Pushed 5 mm down, this part strips eight tips from a pipette's cones at 9 mm pitch, and the push on it should stay under 17 N, though a rough thumb may give 60 N. From its underside at rest, the tips' Ø6.8 collars lie 1.5 below, each gripping with about 6.5 N until it has moved 0.57 mm; the cones are at most Ø5.5 up to 3.3 above, and widen to Ø6.8 cylinders from 4.5 up. A sliding shroud surrounds it with an opening of 76.4 × 12.4, corners of radius 3.2, and holds it along 60 mm of each long side between faces 7.6 and 9.2 up, with room to 9 mm from the row's centre line, while a fixed case stops it at 9 up; it is autoclaved at 121 °C, and 5,000 are made a year.

Eight tips let go together would take 8 × 6.5 = 52 N, three times the limit. So the floor rises toward the middle in steps of 0.6 mm, and the tips come off in pairs, the outermost first. Each pair takes 13 N and is free after 0.57 mm, just before the next is met. The last is free at 1.5 + 1.8 + 0.57 = 3.9 mm of the 5 mm travel. Pairs also keep the push centred.

The holes are Ø5.9. They clear the cones by 0.2 mm and leave a ring 0.45 mm wide to press on each collar.

Round the floor stands an open box, 76 × 12 mm and 9 mm high, with walls of about 1.4 mm. Its rim meets the case. Two ledges, 60 mm long and 1.3 mm thick, fit between the shroud's faces, so no screws are needed.

PP bears the autoclave and moulds easily, parted at the upper rim.

The part in FreeCAD (millimetres):

```python
"""Ejector bar."""

import math

import FreeCAD as App
import Part
from FreeCAD import Vector

DRAFT = 1
CHANNELS, PITCH = 8, 9
ROW = [(k - (CHANNELS - 1) / 2) * PITCH for k in range(CHANNELS)]
EJECT_STEP = 0.6
EJECTOR_LENGTH, EJECTOR_WIDTH, EJECTOR_HOLE, LEDGE_LENGTH, LEDGE_Z = 76, 12, 5.9, 60, 7.7
EJECTOR_STEPS = [((CHANNELS - 2 * k) * PITCH, k * EJECT_STEP) for k in range(1, CHANNELS // 2)]  # length, rise
WALL = 1.5
CASE_LOW = 9


def rounded_rectangle(length, width, radius, z):
    """Wire of a rectangle with round corners, centred on the z axis."""
    x, y = length / 2, width / 2
    cx, cy = x - radius, y - radius
    up = Vector(0, 0, 1)
    return Part.Wire([
        Part.makeLine(Vector(-cx, -y, z), Vector(cx, -y, z)),
        Part.makeCircle(radius, Vector(cx, -cy, z), up, 270, 360),
        Part.makeLine(Vector(x, -cy, z), Vector(x, cy, z)),
        Part.makeCircle(radius, Vector(cx, cy, z), up, 0, 90),
        Part.makeLine(Vector(cx, y, z), Vector(-cx, y, z)),
        Part.makeCircle(radius, Vector(-cx, cy, z), up, 90, 180),
        Part.makeLine(Vector(-x, cy, z), Vector(-x, -cy, z)),
        Part.makeCircle(radius, Vector(-cx, -cy, z), up, 180, 270),
    ])


def drafted_block(length, width, radius, bottom, top):
    """Rounded block with its full size at the top, narrowing downwards by the draft."""
    inset = (top - bottom) * math.tan(math.radians(DRAFT))
    low = rounded_rectangle(length - 2 * inset, width - 2 * inset, radius - inset, bottom)
    high = rounded_rectangle(length, width, radius, top)
    return Part.makeLoft([low, high], True, True)


def centred_box(length, width, height, z):
    """Box centred on the z axis, standing on height z."""
    return Part.makeBox(length, width, height, Vector(-length / 2, -width / 2, z))


bar = drafted_block(EJECTOR_LENGTH, EJECTOR_WIDTH, 3, 1.3, CASE_LOW)
foot = Part.Face(rounded_rectangle(EJECTOR_LENGTH - 0.6, EJECTOR_WIDTH - 0.6, 2.7, 0))
bar = bar.fuse(foot.extrude(Vector(0, 0, 1.3))).removeSplitter()
# ledges, shut in by the shroud
bar = bar.fuse(centred_box(LEDGE_LENGTH, EJECTOR_WIDTH + 4.8, CASE_LOW - LEDGE_Z, LEDGE_Z)).removeSplitter()
bar = bar.cut(drafted_block(EJECTOR_LENGTH - 2.8, EJECTOR_WIDTH - 2.8, 1.6, WALL, CASE_LOW))

for length, rise in EJECTOR_STEPS:  # between its walls the floor rises in steps, which strip the tips in pairs
    bar = bar.fuse(centred_box(length + 2 * WALL, EJECTOR_WIDTH - 2, WALL, rise)).removeSplitter()
    bar = bar.cut(centred_box(length, EJECTOR_WIDTH - 3.4, rise, 0))

for x in ROW:
    bar = bar.cut(Part.makeCylinder(EJECTOR_HOLE / 2, CASE_LOW, Vector(x, 0, 0)))

result = bar.removeSplitter()
Part.show(result)
```
